Design the long body of a pallet truck's fork. Datum: heel plate, floor and the fork's own centre line, with the fork lowered.

- It enters pallet openings 100 mm high and 227.5 mm wide.
- It is welded to the heel plate. A separate tip starts at 1,055 mm and ends at 1,200 mm.
- A 20 mm pivot pin crosses it at 800 mm, 27 mm high.
- Two rollers, 80 mm in diameter and 70 mm wide, stand at 877 and 981 mm with axles 40 mm high.
- Above the pivot, a linkage 59 mm wide rises to 82 mm.
- A 32 mm push rod runs along the centre. During the lift its top reaches 81 mm at the pivot and falls toward the heel; allow for sag over 250 mm.
- Stiffening ribs are welded inside, from the heel to 762 mm.
- Load: 1,000 kg, spread over 1,200 mm. As the lift starts, the push rod also thrusts the pivot pin toward the tip; the load alone makes this about 29 kN.
- 300 a year.

Rollers, rod and linkage must hide inside a fork that fits a 100 mm opening, so it is a channel open downward: 180 mm wide, 85 mm high, bent from 6.35 mm S355. Laser cutting makes the openings in the top before the two bends.

The top's underside is at 78.65 mm, lower than the rollers, linkage and rod reach. Three openings give them room: 90 x 160 mm over the rollers, 76 x 78 mm over the linkage, and a slot 28 mm wide reaching 250 mm from the pivot toward the heel.

The flanks end 30 mm above the floor. Round the pivot they dip to 8 mm, which keeps 9 mm of steel round the 20 mm bore, reamed in line through both.

At the near edge of the roller opening, the load beyond it makes about 504 N m, or roughly 60 MPa in what is left of the channel. The push rod's thrust doesn't reach that section, but it pulls on all that lies between pivot and heel. Shared by two flanks, on 20 x 6.35 mm each, it presses on the bores with about 114 MPa, which S355 bears. The ribs end 38 mm short of the pivot, where the linkage's opening weakens the top, so the whole length from heel to pivot is to be tested with them, under this thrust as well as the load.

The model, in OpenSCAD:

```openscad
// Fork, lowered. x = 0 is its centre line and z = 0 the floor; y runs toward the tip, and the heel plate's face is at y = 460.

$fn = 96;

T6 = 6.35;
LEAD_IN = 0.5;
HEEL = 460;
FORK_LENGTH = 1200;
SILL = 30;
ROCKER = 130;
PIN_D = 20;
FORK_W = 180;
FORK_TOP = 85;
FORK_R = 14.5;
FORK_UNDER = FORK_TOP - T6;
ROD_SLOT = 250;  // from the rocker's pivot; the push rod rises into it, and the laden fork sags toward the rod
TIP_LENGTH = 145;
CHANNEL_END = HEEL + FORK_LENGTH - TIP_LENGTH;
ROLLER_D = 80;

ROCKER_PIVOT = [1260, 27];  // y, z
ROCKER_ANGLE = asin((ROLLER_D / 2 - ROCKER_PIVOT[1]) / ROCKER);
BOGIE = ROCKER_PIVOT + ROCKER * [cos(ROCKER_ANGLE), sin(ROCKER_ANGLE)];

eps = 0.01;

// A box between these faces, with its upright edges rounded by r.
module block(x0, x1, y0, y1, z0, z1, r) {
    translate([x0, y0, z0])
        linear_extrude(z1 - z0)
            offset(r) offset(delta = -r)
                square([x1 - x0, y1 - y0]);
}

// A through hole that fits, with a lead-in at both mouths.
module ream(d, depth) {
    r = d / 2;
    rotate_extrude()
        polygon([
            [0, -eps], [r + LEAD_IN + eps, -eps], [r, LEAD_IN],
            [r, depth - LEAD_IN], [r + LEAD_IN + eps, depth + eps], [0, depth + eps]
        ]);
}

// A section standing on y = 0, with its top corners rounded by r.
module arch(w, h, r) {
    hull() {
        translate([-w / 2, 0]) square([w, h - r]);
        for (side = [-1, 1])
            translate([side * (w / 2 - r), h - r]) circle(r);
    }
}

module channel() {
    translate([0, CHANNEL_END, 0])
        rotate([90, 0, 0])
            linear_extrude(CHANNEL_END - HEEL)
                difference() {
                    arch(FORK_W, FORK_TOP, FORK_R + T6);
                    translate([0, -eps])
                        arch(FORK_W - 2 * T6, FORK_UNDER + eps, FORK_R);
                }
}

// The fork's side view: straight sills, with a lug round the rocker's pivot.
module side_view() {
    y = ROCKER_PIVOT[0];
    z = ROCKER_PIVOT[1];
    translate([HEEL - eps, SILL])
        square([CHANNEL_END - HEEL + 2 * eps, FORK_TOP - SILL + eps]);
    hull() {
        translate([y, z]) circle(19);
        polygon([[y + 70, SILL], [y, z + 25], [y - 70, SILL]]);
    }
}

module fork() {
    half = FORK_W / 2;
    y = ROCKER_PIVOT[0];
    z = ROCKER_PIVOT[1];
    z0 = FORK_UNDER - eps;
    z1 = FORK_TOP + eps;
    difference() {
        intersection() {
            channel();
            rotate([90, 0, 90])
                linear_extrude(FORK_W + 2 * eps, center = true)
                    side_view();
        }
        block(-45, 45, BOGIE[0] - 80, BOGIE[0] + 80, z0, z1, r = 12);
        block(-38, 38, y - 46, y + 32, z0, z1, r = 8);
        block(-14, 14, y - ROD_SLOT, y, z0, z1, r = 10);
        translate([-half, y, z]) rotate([0, 90, 0]) ream(PIN_D, FORK_W);
    }
}

fork();
```
